- One of two uprights in the small frame that carries the pump line behind a vacuum chamber.
- Datum: top face of the sill, a plate 490 × 50 × 12 mm. The post stands on it, centred 165 mm to one side of the middle.
- The sill has a 10 mm vent hole under the post's centre.
- On top lies a square rail, 50 mm wide and 390 long, its underside 964 mm above the datum. Its ends are 195 mm from the middle.
- Load: the frame takes up to 200 kg of pumps and duct, so 1 kN down each post. Small sideways knocks occur.
- Indoors, dry, near a vessel that is baked.
- 16 a year.

The post is a plain strut, so I take stock rectangular tube, 60 × 50 × 3 in S235, sawn square at 964 mm.

- The 50 side matches sill and rail, so their faces run flush and the welds are simple.
- The 60 side lies along the rail: 165 + 30 = 195, which is where the rail ends.
- The section is about 600 mm², so 1 kN gives under 2 MPa. Even as a free-standing column it would buckle only above 100 kN. The size is chosen for the joints and for stiffness against knocks, not for strength.
- The tube stays open below, over the sill's vent, so it needs no hole of its own when it is welded shut on top.

It is powder coated with the frame after welding.

The model, in CadQuery:

```python
"""Rear post."""

import cadquery as cq

LEG_W = 50
LEG_DEEP = 60
LEG_WALL = 3
SILL = (490, 50, 12)
SILL_Z = 114
SILL_TOP = SILL_Z + SILL[2]
REAR_TOP = 1090


def box_tube(w, h, wall, length):
    outer = cq.Workplane("XY").rect(w, h).extrude(length).edges("|Z").fillet(2 * wall)
    inner = (
        cq.Workplane("XY")
        .rect(w - 2 * wall, h - 2 * wall)
        .extrude(length)
        .edges("|Z")
        .fillet(wall)
    )
    return outer.cut(inner)


result = box_tube(LEG_DEEP, LEG_W, LEG_WALL, REAR_TOP - SILL_TOP)
```
